A SATA plug on a disk drive has 22 contacts at 1.27 mm pitch. Eleven of them must touch first when the drive is plugged in live; this note is for those. That makes 22 million a year.

Measure y from the drive's connector end. The contact lies flush in the face of a plastic tongue that starts at y 0.5 mm, and the plug's solid body runs from y 5.2 to 6.4. The circuit board begins at y 6.5, and its face is level with the tongue's. The later contacts start at y 1.5; be 0.5 mm ahead of them.

The host's springs wipe along the blade and push it toward the board. When the motor starts, 2 A is shared by three contacts, about 0.7 A each. The plastic is moulded round the contact, and its tail is soldered.

Tongue and board faces are level, so the contact can be a flat strip with no bends. At 22 million a year that settles it: it is blanked from 0.2 mm brass C260 in one outline, then plated with gold over nickel for wiping and soldering.

The tip starts at y 1.0, the 0.5 mm lead asked for, and widens from 0.3 mm so that it doesn't present a square end to the host's spring. The blade is 0.84 mm wide, leaving 0.43 mm to its neighbour.

Between y 5.1 and 5.4 it narrows to a 0.44 mm tail. These shoulders bear on the plastic when the host pushes the blade inward, so the solder joint doesn't take the force. The tail ends at y 8.5, with 2 mm on the board.

The whole strip has about 4 milliohms, so 0.7 A makes only 2 mW of heat.

The model, in OpenSCAD:

```openscad
// Long contact.

$fn = 96;

PLUG_Y = 5.2;
CONTACT_T = 0.2;
CONTACT_W = 0.84;
TAIL_W = 0.44;
TAIL_Y = 8.5;
TIP_Y = 1;
FILLET_R = 0.1;

// A blade with a pointed tip, and a tail whose shoulders key it in the housing.
module contact_outline() {
    half = [
        [0.15, TIP_Y],
        [CONTACT_W / 2, TIP_Y + 0.5],
        [CONTACT_W / 2, PLUG_Y - 0.1],
        [TAIL_W / 2, PLUG_Y + 0.2],
        [TAIL_W / 2, TAIL_Y]
    ];
    polygon(concat(half, [for (i = [len(half) - 1 : -1 : 0]) [-half[i][0], half[i][1]]]));
}

// Rounds the outer corners, then the inner ones.
module fillet(r) {
    offset(r = -r) offset(delta = r)
        offset(r = r) offset(delta = -r)
            children();
}

module long_contact() {
    linear_extrude(height = CONTACT_T)
        fillet(FILLET_R)
            contact_outline();
}

long_contact();
```
